The box encloses a motor's supply terminals on top of its housing, to IP55. Heights are from the housing's seat, positions from the seat's centre, x along the shaft. 20,000 a year.

- Seat: 70 by 72 mm, with a 64 by 66 mm opening for the leads and, in bosses at its corners, M4 threads on a 57 mm square. A 2 mm rubber gasket between must end up 1.5 mm thick.
- Terminal board: two ears with undersides at 15 mm, M4 screws at x = ±35. Its body hangs between them, down to 5 mm, 52 mm along the shaft (59 mm over the middle 11 mm, between the ears) and from -34 to 26 mm across it. Nine terminals reach down to -1 mm, within 24 mm of the centre each way, and take leads from below.
- Two M20 x 1.5 cable fittings, 25 mm across flats, on one side across the shaft. A 13 mm cable bore must pass over the board, whose top is at 15 mm.
- Lid: M4 screws on an 85 mm square, with a gasket. Its skirt, 95.2 mm wide inside, hangs 2.7 mm below the box's rim.
- An M4 earth screw must connect to housing and lid.
- Top edge at 52 mm at most.

Posts, ears, thick and thin walls in one tight shell suit die casting. I use A380, parted at the rim, with 2.5 mm walls and a 3 mm floor. Where the walls slope out from the foot they thin to 1.9 mm, which a casting of this size still fills.

Four stops, 7 mm across and 1.5 mm high, stand round the housing screws. They set the gasket's squeeze and touch the housing metal to metal. Rim, underside, stops and earth seat are milled and stay unpainted, so the earth screw connects to both neighbours through the casting.

The cable fittings set the height. Their bores lie 20 mm above the underside, so a 13 mm cable passes level with the board's top and above it. They stand 35 mm apart, which leaves about 6 mm between the corners of their hexagons. The wall there is 8 mm, for the thread; a slide cores the holes.

The box is 37.5 mm high, so the lid's skirt clears the corners of the hexagons by 0.4 mm. Its corners are cut off, which leaves room for the lid screws in four ears outside the seal. Board and earth posts join the walls.

The part in FreeCAD (millimetres):

```python
"""Terminal box. z = 0 is its underside, 1.5 mm above the housing's seat. Rim, earth seat, underside and stops are milled and stay bare: they join the earth screw to lid and housing."""

import FreeCAD as App
import Part
from FreeCAD import Vector
from math import radians, tan

STOCK = 0.5  # on faces that are machined
M4 = 4
M4_CLEAR = 4.5
M20 = 20
SCREW_TAP = 8.2
GASKET_GAP = 1.5
BOX_W, BOX_FLAT, BOX_H, BOX_WALL, BOX_FLOOR, BOX_FOOT_W = 88, 60, 37.5, 2.5, 3, 75
BOX_RIM_W, BOX_CORNER, EAR_W, EAR_T = 94, 4.5, 13, 9.5
BOX_SCREW_PITCH = 57
BOX_STOP_D = 7
LID_SCREW_PITCH = 85
BOX_OPENING = (59, 39, 4)
ENTRY_PITCH, ENTRY_Z, ENTRY_FACE, ENTRY_SPOT, ENTRY_WALL = 35, 20, 46.2, 28, 8  # M20 x 1.5 on the far side
POST_PITCH, POST_H, EARTH_Y, EARTH_SPOT = 70, 13.5, 13, 10
BOARD_POSTS, EARTH_POST = [(-POST_PITCH / 2, 0), (POST_PITCH / 2, 0)], (-POST_PITCH / 2, EARTH_Y)
EARTH_SEAT = (*EARTH_POST, POST_H - STOCK)
UP, DOWN = Vector(0, 0, 1), Vector(0, 0, -1)


def slope(angle):
    return tan(radians(angle))


def grid(pitch):
    return [(x * pitch / 2, y * pitch / 2) for x in (-1, 1) for y in (-1, 1)]


def square(width, corner, x=0, y=0):
    """A square with round corners, as the centres of its corner arcs and their radius."""
    a = width / 2 - corner
    return [(x - a, y - a), (x + a, y - a), (x + a, y + a), (x - a, y + a)], corner


def octagon(width, flat, corner):
    """A square with its corners cut off, so that its sides keep the length flat."""
    a = width / 2 - corner
    b = flat / 2 - corner * slope(22.5)
    return [(a, -b), (a, b), (b, a), (-b, a), (-a, b), (-a, -b), (-b, -a), (b, -a)], corner


def outline(centres, radius, z):
    """The wire at z that runs counterclockwise round arcs about the centres."""
    points = [Vector(x, y, z) for x, y in centres]
    arcs = []
    for last, here, following in zip(points[-1:] + points[:-1], points, points[1:] + points[:1]):
        before = (here - last).normalize()
        after = (following - here).normalize()
        middle = (before - after).normalize()
        arcs.append((here + before.cross(UP) * radius, here + middle * radius, here + after.cross(UP) * radius))
    edges = []
    for i, arc in enumerate(arcs):
        edges.append(Part.LineSegment(arcs[i - 1][2], arc[0]).toShape())
        edges.append(Part.Arc(*arc).toShape())
    return Part.Wire(edges)


def drafted(profile, z, height, draft):
    """A solid from the profile at z, up or down by height, that narrows on its way."""
    centres, corner = profile
    end = corner - abs(height) * slope(draft)
    return Part.makeLoft([outline(centres, corner, z), outline(centres, end, z + height)], True, True)


def funnel(width, z, run, rise):
    """All that lies over a square floor at z whose sides slope outward."""
    centres, corner = square(width, 3)
    return Part.makeLoft([
        outline(centres, corner, z),
        outline(centres, corner + run, z + rise),
        outline(centres, corner + run, z + rise + BOX_H),
    ], True, True)


def box_room():
    room = drafted(octagon(BOX_W - 2 * BOX_WALL, BOX_FLAT - 2, 2), BOX_H + STOCK, BOX_FLOOR - 1 - BOX_H, 1.7)
    room = room.common(funnel(BOX_FOOT_W - 5, BOX_FLOOR, 8, 6))
    inside = ENTRY_FACE - ENTRY_WALL
    entry_wall = Part.makeBox(BOX_W, ENTRY_WALL, 2 * BOX_H, Vector(-BOX_W / 2, inside, ENTRY_Z - BOX_H))
    room = room.cut(entry_wall.rotated(Vector(0, inside, ENTRY_Z), Vector(1, 0, 0), -1.7))
    # posts of board and earth screw, joined to the walls
    for x, y in (*BOARD_POSTS, EARTH_POST):
        room = room.cut(drafted(([(x, y), (1.4 * x, y)], 5), 0, POST_H, 2.5))
    return room


def box_casting():
    top = BOX_H + STOCK
    body = drafted(octagon(BOX_W + 0.2, BOX_FLAT, 2), top, -BOX_H, 1)

    # thick wall for the cable entries
    sections = []
    for z, inset in ((top, 0), (top - BOX_H, BOX_H * slope(1))):
        x = (ENTRY_PITCH + ENTRY_SPOT + 2) / 2 - inset
        near = BOX_RIM_W / 2 - ENTRY_WALL + inset
        far = BOX_RIM_W / 2 - inset
        sections.append(Part.makePolygon([
            Vector(-x, near, z), Vector(x, near, z), Vector(x, far, z), Vector(-x, far, z), Vector(-x, near, z),
        ]))
    body = body.fuse(Part.makeLoft(sections, True, True))
    body = body.common(funnel(BOX_FOOT_W, BOX_FLOOR - 0.5, 10, 4.5))
    foot = drafted(square(BOX_FOOT_W, 5), BOX_FLOOR - 0.5, 0.5 - BOX_FLOOR, 4)

    # the rim, coved underneath, and its four ears
    rim_t = 4.5 + STOCK
    inset = rim_t * slope(1)
    rim = drafted(square(BOX_RIM_W, BOX_CORNER), top, -rim_t, 1)
    cove = drafted(square(BOX_RIM_W - 2 * inset, BOX_CORNER - inset), top - rim_t, -2.7, 52)
    ears = [drafted(square(EAR_W, BOX_CORNER, x, y), top, -EAR_T - STOCK, 1) for x, y in grid(BOX_RIM_W - EAR_W)]

    # stops round the screws set the gasket's squeeze
    stops = [Part.makeCylinder(BOX_STOP_D / 2, GASKET_GAP, Vector(x, y, -GASKET_GAP)) for x, y in grid(BOX_SCREW_PITCH)]

    casting = body.multiFuse([foot, rim, cove, *ears, *stops]).removeSplitter()
    casting = casting.cut(box_room())
    casting = casting.cut(drafted(octagon(*BOX_OPENING), BOX_FLOOR, -BOX_FLOOR - STOCK, 5))

    # clearance holes for M4 as cast: they open toward the room
    length = BOX_FLOOR + GASKET_GAP + STOCK
    r = (M4_CLEAR - 0.1) / 2
    for x, y in grid(BOX_SCREW_PITCH):
        casting = casting.cut(Part.makeCone(r, r + length * slope(2.5), length, Vector(x, y, BOX_FLOOR - length)))
    return casting


box = box_casting()
box = box.cut(Part.makeBox(2 * BOX_W, 2 * BOX_W, BOX_H, Vector(-BOX_W, -BOX_W, BOX_H)))

for x in (-ENTRY_PITCH / 2, ENTRY_PITCH / 2):
    entry = Vector(x, ENTRY_FACE, ENTRY_Z)
    box = box.cut(Part.makeCylinder(M20 / 2, ENTRY_WALL + 1, entry, Vector(0, -1, 0)))
    box = box.cut(Part.makeCylinder(ENTRY_SPOT / 2, 2, entry, Vector(0, 1, 0)))

for x, y in grid(LID_SCREW_PITCH):
    box = box.cut(Part.makeCylinder(M4 / 2, EAR_T + STOCK, Vector(x, y, BOX_H), DOWN))

box = box.cut(Part.makeCylinder(EARTH_SPOT / 2, STOCK, Vector(*EARTH_SEAT)))
for seat in (EARTH_SEAT, *[(x, y, POST_H) for x, y in BOARD_POSTS]):
    box = box.cut(Part.makeCylinder(M4 / 2, SCREW_TAP, Vector(*seat), DOWN))

result = box.removeSplitter()
Part.show(result)
```
